- Carries the soft tyre of a driven wheel on a 300 g toy.
- All distances are outward from the toy's middle plane.
- Axle: steel, knurled tip of 2.6 from 27.2 to 33.5, its last 0.4 chamfered; 3 mm across up to 26.85.
- Tyre: 42 outside, 27.5 to 35; bore 35.2 before stretching, with a groove 0.85 deep and 2.2 wide at mid-width.
- Body wall and bearing end at 26.8; a fixed leg cover at 36. Neither may be touched.
- Torque up to 0.035 N m, about 174 rpm, about 1 N of weight per wheel.
- Floor dust and hair; the axle's end should not show.
- 200,000 a year, two in each toy.

The tyre must stay on without glue. The rim is therefore 36 across, which stretches the 35.2 bore by about 2%, and a bead 0.8 high at mid-width fills the groove. The mould parts on that bead.

ABS is stiff enough here and grips the knurl. The bore is 2.56 and blind, so a closed outer face hides the axle. It holds over 5.5 of length, and slip torque asks for 0.035 / 0.0013 = 27 N round the tip. The bore's floor stops on the axle's end at 33.5, which leaves the hub's inner end at 27.2, 0.4 from the bearing. The rim stays 0.7 from the body and 1 from the leg.

A solid disc would sink and warp, so the outer web is 1.8 thick and six 1.1 ribs tie boss to rim.

CAD program (CadQuery, mm):

```python
"""Wheel hub."""

import cadquery as cq

WHEEL_IN_Y = 27.5
WHEEL_W = 7.5
AXLE_TIP_D = 2.6
AXLE_TO = 33.5
RIM_D = 36
HUB_WEB = 1.8
HUB_FROM = WHEEL_IN_Y - 0.3

rim, inner, outer, bore = RIM_D / 2, WHEEL_IN_Y, WHEEL_IN_Y + WHEEL_W, AXLE_TIP_D / 2 - 0.02
middle = (inner + outer) / 2

hub = (
    cq.Workplane("XZ")
    .polyline([
        (bore + 0.3, HUB_FROM), (3.2, HUB_FROM), (3.3, outer - HUB_WEB), (rim - 1.7, outer - HUB_WEB),
        (rim - 1.5, inner), (rim, inner), (rim, middle - 1), (rim + 0.7, middle - 0.8),
        (rim + 0.8, middle), (rim + 0.7, middle + 0.8), (rim, middle + 1), (rim, outer),
        (0, outer), (0, AXLE_TO), (bore, AXLE_TO), (bore, HUB_FROM + 0.4),
    ])
    .close()
    .revolve(360, (0, 0, 0), (0, 1, 0))
    .edges("%CIRCLE")
    .filter(lambda e: abs(e.Center().z - (outer - HUB_WEB)) < 0.01)
    .fillet(HUB_WEB / 2)
)

spoke_from, spoke_to = 3, rim - 1.2
spokes = (
    cq.Workplane("XY", origin=(0, 0, outer - 1.5))
    .polarArray((spoke_from + spoke_to) / 2, 0, 360, 6)
    .rect(spoke_to - spoke_from, 1.1)
    .extrude((inner + 1) - (outer - 1.5), taper=0.5)
)

result = hub.union(spokes)
```
